We need 300 bases a year for a 550 kg floor-mounted robot arm, to stand on M20 floor bolts and be lifted on tines of 120 by 45 mm in dusty, splashed halls. Heights count from the floor, distances from the vertical turning axis: the first reducer's fixed output (260 mm across, nine M16 from below on a 200 mm circle, one 10 mm dowel at radius 100) sits at 158 mm; a 78 mm cable sleeve stands on the axis; a 40 mm stop pin stands upright 238 mm behind it, its seat 54 mm deep from a height of 170; a 208 by 146 mm connector plate faces back at 370 mm, centred 84 high; and a 130 by 96 mm battery lid lies 318 mm behind at 163. The arm tilts the base with up to 8,000 N m and turns it with 4,900, and a runaway bends the pin with 60 kN.

One casting can join foot, reducer seat, lifting pockets and cable box, so it's sand cast and then milled. Ductile iron is chosen for the stop pin: as the pin bends, the wall behind its seat is highly stressed, and grey iron could crack there.

The foot is an octagon of 550 by 640 mm. It's 35 mm thick at its four corner pads, and only those are faced underneath. Eight 22 mm holes take the anchors. Across the narrow way, 8,000 N m pulls the worst one with 8.0×10⁶ × 490 / 0.90×10⁶ = 4.3 kN, which is little for M20.

The reducer bolts to a 30 mm deck inside a round neck. Two pockets of 132 by 60 mm run right through beside the axis, with 11 mm between them and the hollow inside, so the tines never touch the cables. The box behind has rebates 1.6 mm deep round both openings, which squeeze 2 mm gaskets by a fifth.

The part in CadQuery (millimetres):

```python
"""Base."""

import math
import cadquery as cq

PITCH = {5: 0.8, 6: 1, 10: 1}  # ISO 261, coarse; the M10 plug is fine
DRAFT = 1.5
EDGE_BREAK = 0.3
DOWEL_PLAY, DOWEL_TRAVEL = 0.04, 1  # of a clocking pin in its slot, across and along


def on_y(y, x=0, z=0, way=1):
    return cq.Plane((x, y, z), (1, 0, 0), (0, way, 0))


def on_z(z, x=0, y=0, way=1):
    return cq.Plane((x, y, z), (1, 0, 0), (0, 0, way))


def polar(radius, angle):
    return radius * math.cos(math.radians(angle)), radius * math.sin(math.radians(angle))


def ring(circle, count, first=0):
    return [polar(circle / 2, first + k * 360 / count) for k in range(count)]


def corners(x, y):
    return [(x, y), (-x, y), (-x, -y), (x, -y)]


def lean(height):
    return abs(height) * math.tan(math.radians(DRAFT))


WAY_Y, WAY_D = -118, 8  # where the grease passes through the carrier
CARRIER_D = 260
FOOT = ((275, 170), (200, 320))  # the octagon's corners in one quadrant
PAD_HEIGHT, FOOT_TOP = 5, 35
PAD_INNER = (135, 165)
ANCHOR_SPOTS = corners(168, 282) + corners(215, 205)
NECK = ((220, 30), (199, 115), (186, 238))  # radius, height: an arc
NECK_INSIDE = 177
DECK_UNDER, DECK_TOP, J1_SEAT = 128, 164, 158
TUBE_X, TUBE_TOP, TUBE_TOP_Y = (118, 275), 133, 110  # the two fork pockets
POCKET_X, POCKET_Z = (129, 261), (58, 118)
BOX_HALF, BOX_BACK, BOX_TOP = 110, 370, 162
BOX_OPENING, BOX_CORNER, TUNNEL_STEP = (168, 106, 84), 8, 264  # the opening: wide, high, middle
BOX_BOSS = (88, 295, 200)
J1_STOP_Y, J1_STOP_Z = 238, 170
J1_PAD, J1_STOP_BOSS = (50, 26), (40, 62)  # the stop pin's pad: half width and reach behind the pin; the boss under it: half width and depth
STOP_D, STOP_SEAT, STOP_TIGHT = 40, 54, 0.05
SLEEVE_SEAT = 78
PLATE_THICK = 4.76
REBATE = (5, 1.6)
HATCH_Z, HATCH_Y = BOX_TOP + 1, 318  # the cells are changed through the roof of the box
HATCH_OPENING, LID_SIZE = (102, 68), (130, 96)
HATCH_DEPTH = HATCH_Z - BOX_OPENING[2] - BOX_OPENING[1] / 2
COVER_THREAD = 12 - PLATE_THICK + 2 * PITCH[5]
MARK_ANGLE = 35
BASE_PORT_Z = 148
J1_ZERO_Z = 195
CLIP_Y, CLIP_Z = 140, 96
CLAMP_LONG, CLAMP_SPACING, CLAMP_WIDTH = 86, 66, 30


def block(x, y, z):
    """A box from its ranges along the three axes."""
    size = [b - a for a, b in (x, y, z)]
    return cq.Workplane("XY").box(*size, centered=False).translate((x[0], y[0], z[0]))


def rounded(wide, long, radius):
    return cq.Sketch().rect(wide, long).vertices().fillet(radius)


def spin(profile, origin=(0, 0, 0)):
    """Revolves a profile of (radius, height) about z."""
    return cq.Workplane("XZ", origin=origin).polyline(profile).close().revolve(360, (0, 0, 0), (0, 1, 0))


def bore(y, z, d, depth, lead=0.8):
    """A machined bore that goes down from z, with a lead-in at its mouth."""
    r = d / 2
    return spin([(0, 0), (0, -depth), (r, -depth), (r, -lead), (r + lead, 0)], (0, y, z))


def holes(face, spots, d, depth):
    """Equal holes that go into a face, against its normal."""
    return cq.Workplane(face).workplane(offset=0.5).pushPoints(spots).circle(d / 2).extrude(-depth - 0.5)


def tapped(face, spots, size, depth):
    pitch = PITCH[size]
    return holes(face, spots, size, depth).union(holes(face, spots, size - pitch, depth + 2 * pitch))


# The outside
(ax, ay), (bx, by) = FOOT
skin = (
    cq.Workplane("XY", origin=(0, 0, PAD_HEIGHT))
    .polyline([(bx, -by), (ax, -ay), (ax, ay), (bx, by), (-bx, by), (-ax, ay), (-ax, -ay), (-bx, -by)])
    .close()
    .extrude(FOOT_TOP - PAD_HEIGHT, taper=DRAFT)
)

pad = (
    cq.Workplane("XY", origin=(0, 0, PAD_HEIGHT))
    .polyline([(PAD_INNER[0], PAD_INNER[1] + 5), (ax, ay), (bx, by), (PAD_INNER[0], by)])
    .close()
    .extrude(-PAD_HEIGHT, taper=2 * DRAFT)
)
for foot_pad in (pad, pad.mirror("YZ")):
    skin = skin.union(foot_pad).union(foot_pad.mirror("XZ"))

neck = (
    cq.Workplane("XZ")
    .moveTo(*NECK[0])
    .threePointArc(NECK[1], NECK[2])
    .lineTo(0, NECK[2][1])
    .lineTo(0, NECK[0][1])
    .close()
    .revolve(360, (0, 0, 0), (0, 1, 0))
)
skin = skin.union(neck)

rise = TUBE_TOP - PAD_HEIGHT
tube_wide = TUBE_X[1] - TUBE_X[0]
fork_tube = (
    cq.Workplane("XY", origin=(sum(TUBE_X) / 2, 0, PAD_HEIGHT))
    .rect(tube_wide, 2 * ay)
    .workplane(offset=rise)
    .rect(tube_wide - 2 * lean(rise), 2 * TUBE_TOP_Y)
    .loft()
    .faces(">Z")
    .edges()
    .fillet(9)
)
skin = skin.union(fork_tube).union(fork_tube.mirror("YZ"))

box_foot = BOX_HALF + 2
box_roof = box_foot - lean(BOX_TOP - PAD_HEIGHT)
connector_box = (
    cq.Workplane("XZ", origin=(0, BOX_BACK, 0))
    .polyline([(-box_foot, PAD_HEIGHT), (box_foot, PAD_HEIGHT), (box_roof, BOX_TOP), (-box_roof, BOX_TOP)])
    .close()
    .extrude(BOX_BACK - 150)
)
bosses = (
    cq.Workplane("XY", origin=(0, 0, BOX_TOP - 1))
    .pushPoints([(BOX_BOSS[0], BOX_BOSS[1]), (-BOX_BOSS[0], BOX_BOSS[1])])
    .placeSketch(rounded(36, 42, 4))
    .extrude(BOX_BOSS[2] - BOX_TOP + 1, taper=DRAFT)
)
stop_pad = (
    cq.Workplane("XY", origin=(0, J1_STOP_Y + (J1_PAD[1] - 62) / 2, BOX_TOP - 1))
    .placeSketch(rounded(2 * J1_PAD[0], J1_PAD[1] + 62, 12))
    .extrude(J1_STOP_Z - BOX_TOP + 1, taper=DRAFT)
)
lid_pad = (  # the lid's pad has bevelled sides
    cq.Workplane("XY", origin=(0, HATCH_Y, HATCH_Z - 2))
    .placeSketch(rounded(LID_SIZE[0] + 6, LID_SIZE[1] + 6, 9))
    .extrude(2, taper=45)
)
skin = skin.union(connector_box).union(bosses).union(stop_pad).union(lid_pad)

well_top = NECK[2][1] + 1
well = spin([(0, DECK_TOP), (NECK_INSIDE - 2.5, DECK_TOP), (NECK_INSIDE, well_top), (0, well_top)])
skin = skin.cut(well.edges("<Z").fillet(6))

# The rooms inside
wide, high, middle = BOX_OPENING
rooms = spin([(0, -10), (204, -10), (204, 35), (181, DECK_UNDER), (0, DECK_UNDER)]).edges(">Z").fillet(10)

tube_wall = block((TUBE_X[0], 300), (-300, 300), (POCKET_Z[0] - 12, 140)).edges("|Y").fillet(6)
rooms = rooms.cut(tube_wall).cut(tube_wall.mirror("YZ"))

floor = middle - high / 2
tunnel = block((-wide / 2, wide / 2), (TUNNEL_STEP, BOX_BACK + 15), (floor, middle + high / 2))
low_tunnel = block((-wide / 2, wide / 2), (100, TUNNEL_STEP + 10), (floor, DECK_UNDER - 4))
rooms = rooms.union(tunnel.edges("|Y").fillet(BOX_CORNER)).union(low_tunnel.edges("|Y").fillet(BOX_CORNER))

half, deep = J1_STOP_BOSS
stop_boss = block((-half, half), (J1_STOP_Y - half + 5, J1_STOP_Y + J1_PAD[1]), (J1_STOP_Z - deep, J1_STOP_Z))
clip_x, clip_y = CLAMP_LONG / 2 + 2, CLAMP_WIDTH / 2 + 2
clip_boss = block((-clip_x, clip_x), (CLIP_Y - clip_y, CLIP_Y + clip_y), (CLIP_Z, CLIP_Z + 40))
rooms = rooms.cut(stop_boss.edges("|Z").fillet(12)).cut(clip_boss.edges("|Z").fillet(6))

pocket = block(POCKET_X, (-190, 190), POCKET_Z).edges("|Y").fillet(4)
rooms = rooms.union(pocket).union(pocket.mirror("YZ"))

base = skin.cut(rooms)

# The foot: anchors, washers, locators
base = (
    base.cut(holes(on_z(FOOT_TOP), ANCHOR_SPOTS, 22, FOOT_TOP))
    .cut(holes(on_z(FOOT_TOP), ANCHOR_SPOTS, 40, 1.5))
    .cut(holes(on_z(FOOT_TOP), [(205, -250), (-205, 250)], 12, FOOT_TOP))
)

# The reducer's seat: recess, sleeve, screws and their heads
under = on_z(DECK_UNDER - 1, way=-1)
screws = ring(200, 9, 10)
base = (
    base.cut(bore(0, DECK_TOP, CARRIER_D, DECK_TOP - J1_SEAT))
    .cut(bore(0, J1_SEAT, SLEEVE_SEAT, J1_SEAT - DECK_UNDER + 1))
    .cut(holes(under, screws, 17.5, J1_SEAT - DECK_UNDER + 1))
    .cut(holes(under, screws, 28, 3))
)

# The slot of the clocking pin, with a lead-in at its mouth
slot_width = 10 + DOWEL_PLAY
slot_length = slot_width + DOWEL_TRAVEL
throat = cq.Workplane("XY", origin=(*polar(100, -30), J1_SEAT - EDGE_BREAK))
slot = throat.slot2D(slot_length, slot_width, -30).extrude(EDGE_BREAK - 13)
slot_mouth = (
    cq.Workplane("XY", origin=(*polar(100, -30), J1_SEAT - EDGE_BREAK))
    .slot2D(slot_length, slot_width, -30)
    .workplane(offset=EDGE_BREAK)
    .slot2D(slot_length + 2 * EDGE_BREAK, slot_width + 2 * EDGE_BREAK, -30)
    .loft(ruled=True)
)
base = base.cut(slot).cut(slot_mouth)

# The neck's notches and the stop pin's bore
base = base.cut(holes(on_z(NECK[2][1]), ring(2 * NECK[2][0] + 3, 16, 6), 11.113, 28))
base = base.cut(bore(J1_STOP_Y, J1_STOP_Z, STOP_D - STOP_TIGHT, STOP_SEAT))

# Threads of the lid, the back plate and the cable clamp
plate = on_y(BOX_BACK, z=middle)
base = (
    base.cut(tapped(on_z(HATCH_Z, y=HATCH_Y), corners(58, 41), 5, COVER_THREAD))
    .cut(tapped(plate, corners(94, 63) + [(0, 63), (0, -63)], 5, COVER_THREAD))
    .cut(tapped(on_z(CLIP_Z, y=CLIP_Y, way=-1), [(CLAMP_SPACING / 2, 0), (-CLAMP_SPACING / 2, 0)], 6, 13))
)

# The grease port, tapped for a plug to DIN 906, M10 x 1, and the way up to the reducer
port_end = WAY_Y + 3
port = (
    cq.Workplane("XY", origin=(0, 0, BASE_PORT_Z))
    .polyline([(0, -194.5), (5, -194.5), (5, -183), (4.5, -183), (4.5, port_end), (0, port_end + 2.7)])
    .close()
    .revolve(360, (0, 0, 0), (0, 1, 0))
)
base = base.cut(port).cut(holes(on_z(J1_SEAT), [(0, WAY_Y)], WAY_D, J1_SEAT - BASE_PORT_Z))

# lets water out of the well round the reducer
base = base.cut(holes(on_z(DECK_TOP), [polar(153, -105)], 8, DECK_TOP - DECK_UNDER))

# The zero mark's reamed hole
zero = cq.Plane(
    (*polar(188.5, MARK_ANGLE), J1_ZERO_Z),
    (*polar(1, MARK_ANGLE + 90), 0),
    (*polar(1, MARK_ANGLE), 0),
)
base = base.cut(holes(zero, [(0, 0)], 6, 7)).cut(holes(zero, [(0, 0)], 5.8, 8.5))

# The hatch, and the rebates round both openings of the box
hx, hy = HATCH_OPENING[0] / 2, HATCH_OPENING[1] / 2
hatch = block((-hx, hx), (HATCH_Y - hy, HATCH_Y + hy), (HATCH_Z - HATCH_DEPTH - 1, HATCH_Z))
grow, rebate_depth = REBATE
hatch_rebate = block(
    (-hx - grow, hx + grow),
    (HATCH_Y - hy - grow, HATCH_Y + hy + grow),
    (HATCH_Z - rebate_depth, HATCH_Z),
)
plate_rebate = block(
    (-wide / 2 - grow, wide / 2 + grow),
    (BOX_BACK - rebate_depth, BOX_BACK),
    (floor - grow, middle + high / 2 + grow),
)
base = (
    base.cut(hatch.edges("|Z").fillet(BOX_CORNER))
    .cut(plate_rebate.edges("|Y").fillet(BOX_CORNER + grow))
    .cut(hatch_rebate.edges("|Z").fillet(BOX_CORNER + grow))
)

result = base
```
